We need a lid, 100 a year, for the opening through which dealers lift out a robot's waist motor. Take the waist axis as the datum. The opening is 156 mm wide and runs along the turret's level top from 172 mm behind the axis to a crease 33 mm in front of it, then 76 mm up a rising face that leans 31° forward from upright. The casting's crease has an 8 mm root fillet. The machined seat round the opening is 202 mm wide; behind, it ends on a 206 mm radius about the axis, and in front it ends 96 mm up the rising face. The level part of the seat has two M5 threads, 107 mm behind the axis and 90 mm either side of the middle. The lid keeps out chips and coolant mist and carries no load.

One piece of 2 mm 5052-H32 sheet can cover both faces of the opening, cut by laser and bent once. Two flat lids would leave a joint in the crease, where coolant collects.

The bend is 59°, the complement of the 31° lean. Its outer radius of 30 mm clears the casting's 8 mm fillet, so the sheet rests on its two flats and not on the corner. It leaves a gap of about 3 mm in the corner at each side, where mist and small chips would enter, so silicone fills it.

The lid is 200 mm wide and laps the opening by 22 mm on each side. Behind, it follows a 205 mm radius, and its leg ends 95 mm up the rising face, 19 mm past the opening. That leaves 1 mm to the edge of the seat all round.

Two M5 screws hold the level part, 90 mm either side of the middle, midway or so between the opening and the lid's edge. Two more hold the leg, 85 mm up from the crease and 90 mm either side of the middle, in 5.5 mm holes that lie 10 mm inside the lid's edges. A leg without screws would make removal quicker, but it would only lie against its seat and spring off any seal. The casting's designer is asked for the two M5 threads that these screws need, square to the rising face and right through its wall.

The seat gets a 3 mm bead of neutral-cure silicone all round the opening, inside the screws and 5 mm thick in the two corners. Without it, mist would creep in under the leg and through the 3 mm gaps. The bead cures against the greased lid while all four screws hold it down, so the lid still lifts off.

The model, in FreeCAD:

```python
"""Top cover."""

import math
import FreeCAD as App
import Part
from FreeCAD import Vector

CLEARANCE = {5: 5.5}
SHEET = 2
SHOULDER_X = 215
SHOULDER_Z = 860
CHEEK_LEAN = 31
TURRET_TOP = 773
CHEEK_R = 111
TOP_COVER_HALF = 100
TOP_COVER_R = 205
TOP_COVER_BEND, TOP_COVER_LEG = 30, 95  # the bend's outer radius; how far the leg reaches from the crease up the rising face
CREASE_X = SHOULDER_X - CHEEK_R / math.cos(math.radians(CHEEK_LEAN)) - (SHOULDER_Z - TURRET_TOP) * math.tan(math.radians(CHEEK_LEAN))
CHEEK_BACK = App.Placement(Vector(CREASE_X, 0, 0), App.Rotation(Vector(0, 1, 0), CHEEK_LEAN - 90))
TOP_COVER_BOLTS = [(-107, -90), (-107, 90)]
TOP_COVER_LEG_BOLTS = [(85, -90), (85, 90)]  # hold the leg down on the seat's silicone
CORNER_R = 10


def top_cover_outline(end):
    """The flat sheet's outline: round at the back, with rounded corners, and straight at the end."""
    half, r = TOP_COVER_HALF, CORNER_R
    cy = half - r
    cx = -math.sqrt((TOP_COVER_R - r) ** 2 - cy ** 2)
    middle = (math.pi / 2 + math.atan2(cy, cx)) / 2
    mx, my = cx + r * math.cos(middle), cy + r * math.sin(middle)
    scale = TOP_COVER_R / (TOP_COVER_R - r)
    tx, ty = cx * scale, cy * scale
    return Part.Wire([
        Part.LineSegment(Vector(end, -half, 0), Vector(end, half, 0)).toShape(),
        Part.LineSegment(Vector(end, half, 0), Vector(cx, half, 0)).toShape(),
        Part.Arc(Vector(cx, half, 0), Vector(mx, my, 0), Vector(tx, ty, 0)).toShape(),
        Part.Arc(Vector(tx, ty, 0), Vector(-TOP_COVER_R, 0, 0), Vector(tx, -ty, 0)).toShape(),
        Part.Arc(Vector(tx, -ty, 0), Vector(mx, -my, 0), Vector(cx, -half, 0)).toShape(),
        Part.LineSegment(Vector(cx, -half, 0), Vector(end, -half, 0)).toShape(),
    ])


def drill(points):
    return [Part.makeCylinder(CLEARANCE[5] / 2, SHEET + 0.4, Vector(x, y, -0.2)) for x, y in points]


angle = 90 - CHEEK_LEAN
setback = TOP_COVER_BEND * math.tan(math.radians(angle / 2))
start = CREASE_X - setback

flat = Part.Face(top_cover_outline(start)).extrude(Vector(0, 0, SHEET))

section = Part.Face(Part.makePolygon([
    Vector(start, -TOP_COVER_HALF, 0),
    Vector(start, TOP_COVER_HALF, 0),
    Vector(start, TOP_COVER_HALF, SHEET),
    Vector(start, -TOP_COVER_HALF, SHEET),
    Vector(start, -TOP_COVER_HALF, 0),
]))
bend = section.revolve(Vector(start, 0, TOP_COVER_BEND), Vector(0, -1, 0), angle)

leg = Part.makeBox(TOP_COVER_LEG - setback, 2 * TOP_COVER_HALF, SHEET, Vector(setback, -TOP_COVER_HALF, 0))
corners = [e for e in leg.Edges if e.BoundBox.ZLength > SHEET / 2 and e.CenterOfMass.x > TOP_COVER_LEG - 0.01]
leg = leg.makeFillet(CORNER_R, corners)
leg = leg.transformed(CHEEK_BACK.toMatrix())

cover = flat.multiFuse([bend, leg]).removeSplitter()
holes = drill(TOP_COVER_BOLTS) + [h.transformed(CHEEK_BACK.toMatrix()) for h in drill(TOP_COVER_LEG_BOLTS)]

result = cover.cut(holes)
Part.show(result)
```
